Please design the housing of a 16 mm air cylinder: 10 bar, proof 15. Depths are from the front face.

- Retaining ring DIN 472 18 x 1, outer face at 1.5; it takes 0.7 kN.
- Collar: 17.9 across from 2.5 to 2.9, a cone at 30° to the axis down to 16.9 at 3.8, then 16.9 to 6.3. Its gasket, at 4.0 to 5.4, is 17.4 across when free.
- Piston seal: 16.4 across when free, works from 10.9 to 43.2. Air enters between 6.3 and 9, and behind the piston's rim at 44.0.
- Rear plate: 17.05 across, 45.5 to 48.0, back edge chamfered 0.5. Hold it against 0.6 kN, below the mounting face.
- Two M5 fittings on one side, each with a face gasket and up to 3.5 of stud in the thread.
- Four M3 socket screws on a 20 mm square, from either end, heads sunk.

Room is 35 x 35 x 55 mm; mass matters. We need 20,000 a year, and other lengths will follow.

Other lengths decide the process: a hollow extrusion in 6061-T6 is sawn to 48.5 mm here and to any other length from the same die. It is then bored, honed and hard anodised, so the piston seal runs on the body itself.

The bore steps from 18 to 17 to 16 mm through cones at 30° to the axis. Each seal passes the groove or port before it while still free, and its own cone then closes it.

The front port runs through at 8 mm. The rear one stops 6 mm deep, 0.5 mm above the bore, and feeds through a 1.5 mm hole from 43.45, just behind the seal's travel.

The plate's seat is 17 mm, for a press fit, and its edge is staked over the chamfer.

Outside, 29 mm square leaves about 1.2 mm outside the screw counterbores. Recesses 2.5 deep on three sides save about 14 g and leave 4 mm round the cylinder.

CAD program (CadQuery, mm):

```python
"""Body."""

from math import hypot, radians, tan
import cadquery as cq

BORE_D = 16
STROKE = 30
TRAVEL = STROKE + 0.3  # bumper to bumper, unsqueezed: the stroke is held to +1.0/0
LEAD_ANGLE = 30  # from the axis, where the seals and the rear plate enter
LEAD_SLOPE = tan(radians(LEAD_ANGLE))
MOUTH_L = 0.5  # at both mouths of the body
SIDE = 29
CORNER_D = 38  # the corners are trimmed to this circle
BODY_L = 18.5 + STROKE
RECESS_W, FLANK_ANGLE = 16.5, 45  # between two corner ribs
RECESS_DEPTH = 2.5
STRIP_W = 9.8
STRIP_DRAFT = 18
GROOVE_DEPTH = 1.5
RIB_R = 0.5
ROOT_R = 1
GROOVE_R = 0.4
MOUNT_PITCH = 20
MOUNT_D = 3.5
COUNTERBORE_D, COUNTERBORE_DEPTH = 6.5, 3.5
PORT_D, PORT_PITCH = 5, 0.8
PORT_DRILL_D = PORT_D - PORT_PITCH
PORT_SINK_D = 5.4
PORT_THREAD = 3.6  # full thread: a fitting's stud of 3 to 4 enters 3.5 at most with its gasket of 0.5
PORT_TAP_DEPTH = PORT_THREAD + 1.5 * PORT_PITCH  # the tip of a bottoming tap, ahead of the full thread by its lead
PORT_DEPTH = PORT_TAP_DEPTH + 1.5 * PORT_PITCH  # room under the tap: the rear port keeps a flat floor, the front one runs through
FRONT_PORT_Z, REAR_PORT_Z = 8, BODY_L - 5.5
REAR_FEED_D, REAR_FEED_SHIFT = 1.5, 1.2  # set back, clear of the piston seal
MOUTH_D = 18  # wider than the gasket on its collar
SEAT_D = 17  # the seats of collar and rear plate; wider than the free piston seal
SEAT_Z = 3.9  # the first cone ends here; it leads the gasket in and stops the collar
BORE_Z = 10.7  # the second ends here, behind the front port; it leads the piston seal in
SEAT_CONE_L = (MOUTH_D - SEAT_D) / 2 / LEAD_SLOPE
BORE_CONE_L = (SEAT_D - BORE_D) / 2 / LEAD_SLOPE
RING_Z = 1.5
RING_GROOVE_D, RING_GROOVE_W = 19, 1.1
STOP_Z = 9  # the piston meets the front bumper here at full stroke
PISTON_Z = STOP_Z + TRAVEL
PISTON_L = 6.2
PLATE_Z = PISTON_Z + PISTON_L
PLATE_T = 2.5
REAR_RECESS_D = 20
LIP = 0.5  # it fills the plate's 45 degree chamfer
STAKE_D, STAKE_DEPTH = 18.8, 0.2  # the flat punch's step, which gives the lip its metal
REAR_FLOOR_Z = PLATE_Z + PLATE_T + STAKE_DEPTH


def ring_sketch(corners):
    """Half a section through the bore's axis, from (radius, z) corners."""
    return cq.Workplane("XZ").polyline(corners).close()


def groove_sketch(inner_d, outer_d, z, width):
    return ring_sketch([(inner_d / 2, z), (outer_d / 2, z), (outer_d / 2, z + width), (inner_d / 2, z + width)])


def extrusion():
    """The extrusion: four corner ribs, three recesses and the port strip between its grooves."""
    half, rib, run = SIDE / 2, RECESS_W / 2, 1 / tan(radians(FLANK_ANGLE))
    floor = rib - RECESS_DEPTH * run
    strip_foot = STRIP_W / 2 + GROOVE_DEPTH * tan(radians(STRIP_DRAFT))

    profile = (
        cq.Workplane("XY").rect(SIDE, SIDE).extrude(BODY_L)
        .intersect(cq.Workplane("XY").circle(CORNER_D / 2).extrude(BODY_L))
    )
    recess = (
        cq.Workplane("XY")
        .polyline([(half, rib), (half - RECESS_DEPTH, floor), (half - RECESS_DEPTH, -floor), (half, -rib)])
        .close().extrude(BODY_L)
    )
    for angle in (180, 270, 360):
        profile = profile.cut(recess.rotate((0, 0, 0), (0, 0, 1), angle))
    groove = (
        cq.Workplane("XY")
        .polyline([
            (STRIP_W / 2, half), (strip_foot, half - GROOVE_DEPTH),
            (rib - GROOVE_DEPTH * run, half - GROOVE_DEPTH), (rib, half)])
        .close().extrude(BODY_L)
    )
    profile = profile.cut(groove).cut(groove.mirror("YZ"))

    # Radii for the extrusion die, from the axis outward: recess roots, grooves, ribs
    for inner, outer, radius in ((0, 14, ROOT_R), (14, 16, GROOVE_R), (16, 20, RIB_R)):
        profile = (
            profile.edges("|Z")
            .filter(lambda e: inner < hypot(e.Center().x, e.Center().y) < outer)
            .fillet(radius)
        )
    return profile


staked = True

body = extrusion()

# Bore: mouth, collar seat and cylinder, then the rear plate's seat with its lead-in
mouth, seat, lead = MOUTH_D / 2, SEAT_D / 2, MOUTH_L * LEAD_SLOPE
body = body.cut(ring_sketch([
    (0, 0), (mouth + lead, 0), (mouth, MOUTH_L), (mouth, SEAT_Z - SEAT_CONE_L), (seat, SEAT_Z),
    (seat, BORE_Z - BORE_CONE_L), (BORE_D / 2, BORE_Z), (BORE_D / 2, PLATE_Z),
    (seat, PLATE_Z), (seat, REAR_FLOOR_Z - MOUTH_L), (seat + lead, REAR_FLOOR_Z), (REAR_RECESS_D / 2, REAR_FLOOR_Z),
    (REAR_RECESS_D / 2, BODY_L), (0, BODY_L)]).revolve())
body = body.cut(groove_sketch(BORE_D, RING_GROOVE_D, RING_Z, RING_GROOVE_W).revolve())

# Mounting holes, counterbored at both ends
body = (
    body.faces(">Z").workplane(origin=(0, 0, 0))
    .rarray(MOUNT_PITCH, MOUNT_PITCH, 2, 2)
    .cboreHole(MOUNT_D, COUNTERBORE_D, COUNTERBORE_DEPTH)
    .faces("<Z").workplane(origin=(0, 0, 0))
    .rarray(MOUNT_PITCH, MOUNT_PITCH, 2, 2)
    .circle(COUNTERBORE_D / 2).cutBlind(-COUNTERBORE_DEPTH)
)

# Ports: the front one opens into the collar's seat, the rear one through a feed hole in its floor
port_strip = cq.Workplane(cq.Plane(origin=(0, SIDE / 2, 0), xDir=(0, 0, 1), normal=(0, 1, 0)))
body = (
    body.copyWorkplane(port_strip)
    .pushPoints([(FRONT_PORT_Z, 0), (REAR_PORT_Z, 0)])
    .cskHole(PORT_D, PORT_SINK_D, 90, PORT_TAP_DEPTH)
    .pushPoints([(FRONT_PORT_Z, 0)]).hole(PORT_DRILL_D, SIDE / 2)
    .pushPoints([(REAR_PORT_Z, 0)]).hole(PORT_DRILL_D, PORT_DEPTH)
    .pushPoints([(REAR_PORT_Z + REAR_FEED_SHIFT, 0)]).hole(REAR_FEED_D, SIDE / 2)
)

# A flat punch drives the seat's edge down, over the rear plate's chamfer; that closes the lead-in
if staked:
    flush = PLATE_Z + PLATE_T
    body = body.cut(groove_sketch(BORE_D, STAKE_D, flush, STAKE_DEPTH).revolve())
    body = body.union(ring_sketch([
        (seat - LIP, flush), (seat, flush - LIP), (seat + lead, flush - LIP), (seat + lead, flush)]).revolve())

result = body
```
